Design the piece that stiffens the corner between a winch leg and the deck strap that it stands on. There are four such corners on a small dredge's raft, and 60 rafts a year.

All positions are from the point where the leg's axis meets the strap's top, in the leg's upright plane.
- Leg: 25 mm steel tube, rising inward at 53.3°. A 30 mm sleeve covers its lowest 45 mm.
- Strap: flat steel, 8 mm thick, running outward for 297 mm, with its centre line turned 5° from that plane. It narrows from about 80 to 36 mm.
- Worst load: the strap's outer end is pushed up with 1.13 kN while the leg is pressed down. The strap's yield is 355 MPa, and it can't carry this alone next to the leg.
- The corner is galvanised as a whole and lives outdoors.

The lifted strap puts 1.13 kN × 297 mm = 336 N m into the corner. A strut across the outside of the angle turns that into a push.

I bend it from 10 mm S355 rod, with two bends of one 20 mm radius, so one bending tool makes it. It leaves the strap 105 mm outside the leg's foot and meets the leg 120 mm up, well clear of the sleeve. Its line passes 60 mm from the foot, so the push is at most 336 / 0.060 = 5.6 kN, or 71 MPa. The free length is 192 mm, which buckles at about 27 kN.

Both ends run on for 35 mm along strap and leg, which gives straight side welds. Beyond the outer end the strap sees 1.13 kN × 157 mm = 177 N m, about 278 MPa, under its yield. Solid rod has no hollow to vent in the zinc bath.

CAD program (CadQuery, mm):

```python
"""Brace."""

import math
import cadquery as cq


def polar(r, angle, z=0):
    return (r * math.cos(math.radians(angle)), r * math.sin(math.radians(angle)), z)


def bent_rod(corners, radius, d):
    """Rod along corners in the XZ plane that are rounded to one centre-line radius."""
    path = cq.Workplane("XZ").moveTo(corners[0].x, corners[0].z)
    for before, corner, after in zip(corners, corners[1:], corners[2:]):
        way_in = (corner - before).normalized()
        way_out = (after - corner).normalized()
        setback = radius * math.tan(way_in.getAngle(way_out) / 2)
        start = corner - way_in * setback
        end = corner + way_out * setback
        path = path.lineTo(start.x, start.z).tangentArcPoint((end.x, end.z), relative=False)
    path = path.lineTo(corners[-1].x, corners[-1].z)
    section = cq.Plane(origin=corners[0], normal=corners[1] - corners[0])
    return cq.Workplane(section).circle(d / 2).sweep(path)


FLOAT_Z, FLOAT_H = 896, 93
DECK_Z = FLOAT_Z + FLOAT_H
HOOP_Z = 1583
STRAP_T = 8
FOOT_XY = 372
LEG_D = 25
HOOP_HALF, HOOP_Y = 91, 38
FOOT = cq.Vector(FOOT_XY, FOOT_XY, DECK_Z + STRAP_T)
LEG_WAY = (cq.Vector(HOOP_HALF, HOOP_Y, HOOP_Z) - FOOT).normalized()
LEG_SLOPE = math.degrees(math.asin(LEG_WAY.z))
BRACE_D, BRACE_BEND, BRACE_OUT, BRACE_UP, BRACE_LAP = 10, 20, 105, 120, 35
LEG_DIR = cq.Vector(polar(1, LEG_SLOPE)[0], 0, polar(1, LEG_SLOPE)[1])
BRACE_KNEE = LEG_DIR * BRACE_UP + cq.Vector(-LEG_DIR.z, 0, LEG_DIR.x) * ((LEG_D + BRACE_D) / 2)
BRACE_CORNERS = [
    cq.Vector(-BRACE_OUT - BRACE_LAP, 0, BRACE_D / 2),
    cq.Vector(-BRACE_OUT, 0, BRACE_D / 2),
    BRACE_KNEE,
    BRACE_KNEE + LEG_DIR * BRACE_LAP,
]

result = bent_rod(BRACE_CORNERS, BRACE_BEND, BRACE_D)
```
